Two thin half shells, left and right, form a drone's body. Behind the rear frame they meet along the keel with no overlap of their own. This part joins them there.

Positions run aft from the frame's rear face.
- Half shells: 1 mm ABS, edges 0.18 mm apart on the centre plane.
- Keel line: 148 mm above the ground at 0, 156 at 29, 185 at 152. The body is 116 mm wide at 29 and 80 at 169, nearly elliptical.
- A tail piece's lip begins at 153, inside the shells.
- The seam carries about 0.3 N of shear per mm, from the tail panels working against each other.
- Three soft silicone motor leads, each 4.5 mm thick, run along the keel above the seam. They must not chafe or sag, and go in after the body is closed, by hand through the open roof. That opening ends 27 mm behind the frame; the frame itself has a window 88 mm wide and 70 high.
- Mostly dry inside, with vibration from a motor on the tail.
- 150 a year.

The shells need a backing that both lap onto, so that the butt seam is aligned and the glue works in shear. I make it 16 mm wide, 8 mm for each half: 0.3 N/mm over 8 mm is only 0.04 MPa. It is 1 mm thick and lies 1.15 mm inside the outer surface, which leaves 0.15 mm for glue under the skins. Its length of 152 mm fills the space between frame and tail lip with a little clearance at both ends.

The strap curves both ways and should hold the leads too, so it is sintered in PA12, which makes strap and clips in one.

Two open rings, 44 and 129 mm behind the frame, have a 10 mm bore, just enough for three 4.5 mm leads in a triangle. Their mouths face up and are 4 mm wide, so each soft lead is pressed in singly and cannot shake out. The rings are 1.2 mm thick and 6 mm long, which spreads the leads' weight over their soft insulation. The rear ring lies 102 mm behind the roof's opening, so it is reached through the frame's window.

All edges of the rings are rounded to a radius of 0.5 mm, because square ones at the bores and mouths would chafe the soft silicone as the motor shakes it. The 1.2 mm wall has room for this on both sides, and 5 mm of each bore's length stays straight under the leads.

The part in CadQuery (millimetres):

```python
"""Rear keel strap.

x runs across the body from its centre plane, y aft and z up from the ground; the frame's rear face is at y = 471."""

import math
import cadquery as cq

BOND = 0.1  # glue line
SKIN_BOND = 0.15  # glue line under a formed skin
LINER, LINER_LAP = 1, 8  # sintered straps and flanges under the fuselage's seams, and their lap on each skin
PLY = 3  # thickness of the frames
CLIP_WALL, CLIP_L, CLIP_MOUTH = 1.2, 6, 4  # cable clips: the wires are pressed in one by one
CLIP_EDGE = 0.5  # radius of the clips' edges, so that they don't chafe soft leads
HULL = (
    (-375, 0, 164, 164, 2.1, 2.1),
    (-350, 40, 139, 190, 2.1, 2.2),
    (-320, 57, 124, 208, 2.2, 2.3),
    (-280, 71, 110, 224, 2.3, 2.6),
    (-220, 84, 96, 242, 2.4, 3.0),
    (-140, 95, 86, 259, 2.4, 3.2),
    (-40, 102, 80, 273, 2.4, 3.2),
    (60, 104, 78, 280, 2.4, 3.2),
    (160, 100, 82, 280, 2.4, 3.2),
    (260, 91, 95, 277, 2.4, 3.1),
    (380, 75, 123, 272, 2.3, 2.7),
    (500, 58, 156, 267, 2.2, 2.3),
    (640, 40, 188, 262, 2, 2),
    (760, 29, 203, 259, 2, 2),
    (885, 25, 208, 258, 2, 2),
)
HULL_WALL = 1
HULL_INSIDE = HULL_WALL + SKIN_BOND
CONE_SEAM = 640  # the tail cone is a piece of its own
CONE_LIP = 16
BULKHEADS = (0, 263, 468)  # front faces of the body's frames; the last is the rear frame
KEEL_CLIP_Y, KEEL_CLIP_BORE = (600, 515), 10  # for the motor leads


def through(knots, rows, t):
    """The row at t on smooth curves through the given rows."""

    def slope(i, j):
        a, b = max(i - 1, 0), min(i, len(knots) - 2)
        ha, hb = knots[a + 1] - knots[a], knots[b + 1] - knots[b]
        before, after = (rows[a + 1][j] - rows[a][j]) / ha, (rows[b + 1][j] - rows[b][j]) / hb
        return (before * hb + after * ha) / (ha + hb) if before and after else 0

    k = max(i for i in range(len(knots) - 1) if knots[i] <= t)
    h = knots[k + 1] - knots[k]
    s = (t - knots[k]) / h
    return [
        (1 + 2 * s) * (1 - s) ** 2 * a + s * (1 - s) ** 2 * h * slope(k, j) + s * s * (3 - 2 * s) * b + s * s * (s - 1) * h * slope(k + 1, j)
        for j, (a, b) in enumerate(zip(rows[k], rows[k + 1]))
    ]


SIDE_STEPS = 20


def run_of(rows, y):
    """Distance along a body, stretched at its round nose so that its curves stay smooth there."""
    return math.sqrt(y - rows[0][0])


def body_row(rows, y):
    return through([run_of(rows, r[0]) for r in rows], [r[1:] for r in rows], run_of(rows, y))


def body_point(rows, y, angle):
    half, keel, crown, above, below = body_row(rows, y)
    c, s = math.cos(math.radians(angle)), math.sin(math.radians(angle))
    n = above if s > 0 else below
    r = (abs(c) ** n + abs(s) ** n) ** (-1 / n)
    return cq.Vector(half * r * c, y, (keel + crown) / 2 + (crown - keel) / 2 * r * s)


def body_normal(rows, y, angle):
    along = body_point(rows, y + 0.02, angle) - body_point(rows, y - 0.02, angle)
    return along.cross(body_point(rows, y, angle + 0.1) - body_point(rows, y, angle - 0.1)).normalized()


def inner_point(rows, y, angle, inset):
    n = body_normal(rows, y, angle)
    return body_point(rows, y, angle) - cq.Vector(n.x, 0, n.z) * (inset / (1 - n.y**2))


def body_section(rows, y, inset):
    points = [inner_point(rows, y, 180 * k / SIDE_STEPS - 90, inset) for k in range(SIDE_STEPS + 1)]
    ends = [cq.Vector((points[1] - points[0]).Length, 0, 0), cq.Vector(-(points[-1] - points[-2]).Length, 0, 0)]
    side = cq.Edge.makeSpline(points, tangents=ends, parameters=list(range(SIDE_STEPS + 1)), scale=False)
    return cq.Wire.assembleEdges([side, side.mirror("YZ")])


def body(rows, y0, y1, inset, stations):
    """The solid between two stations, inset from the outer surface."""
    a, b = run_of(rows, y0), run_of(rows, y1)
    count = max(math.ceil((b - a) / run_of(rows, rows[-1][0]) * stations), 2)
    runs = [a + (b - a) * k / count for k in range(count + 1)]
    return cq.Solid.makeLoft([body_section(rows, rows[0][0] + u * u, inset) for u in runs])


def keel_strap(y0, y1):
    """Both halves lap onto it, so that their seam is aligned and bonded in shear."""
    top = body_row(HULL, y1)[1] + 10
    return (
        cq.Workplane("XY", origin=(-LINER_LAP, y0, 70))
        .box(2 * LINER_LAP, y1 - y0, top - 70, centered=False)
        .intersect(cq.Workplane(obj=body(HULL, y0 - 1, y1 + 1, HULL_INSIDE, 64)))
        .cut(cq.Workplane(obj=body(HULL, y0 - 2, y1 + 2, HULL_INSIDE + LINER, 64)))
    )


def cable_clip(bore):
    """An open ring round the x axis, with its mouth upward."""
    inner, outer, mouth = bore / 2, bore / 2 + CLIP_WALL, CLIP_MOUTH / 2
    z_inner, z_outer = math.sqrt(inner**2 - mouth**2), math.sqrt(outer**2 - mouth**2)
    return (
        cq.Workplane("YZ", origin=(-CLIP_L / 2, 0, 0))
        .moveTo(mouth, z_inner)
        .lineTo(mouth, z_outer)
        .threePointArc((0, -outer), (-mouth, z_outer))
        .lineTo(-mouth, z_inner)
        .threePointArc((0, -inner), (mouth, z_inner))
        .close()
        .extrude(CLIP_L)
        .edges()
        .fillet(CLIP_EDGE)
    )


def keel_clips():
    inset = HULL_INSIDE + LINER + (KEEL_CLIP_BORE + CLIP_WALL) / 2
    return [
        cq.Location(cq.Plane(inner_point(HULL, y, -90, inset), (1, 0, 0), body_normal(HULL, y, -90) * -1))
        * cq.Location((0, 0, 0), (0, 0, 1), 90)
        for y in KEEL_CLIP_Y
    ]


strap = keel_strap(BULKHEADS[2] + PLY + BOND, CONE_SEAM - CONE_LIP - 0.5)
clip = cable_clip(KEEL_CLIP_BORE).val()
for place in keel_clips():
    strap = strap.union(cq.Workplane(obj=clip.moved(place)))

result = strap
```
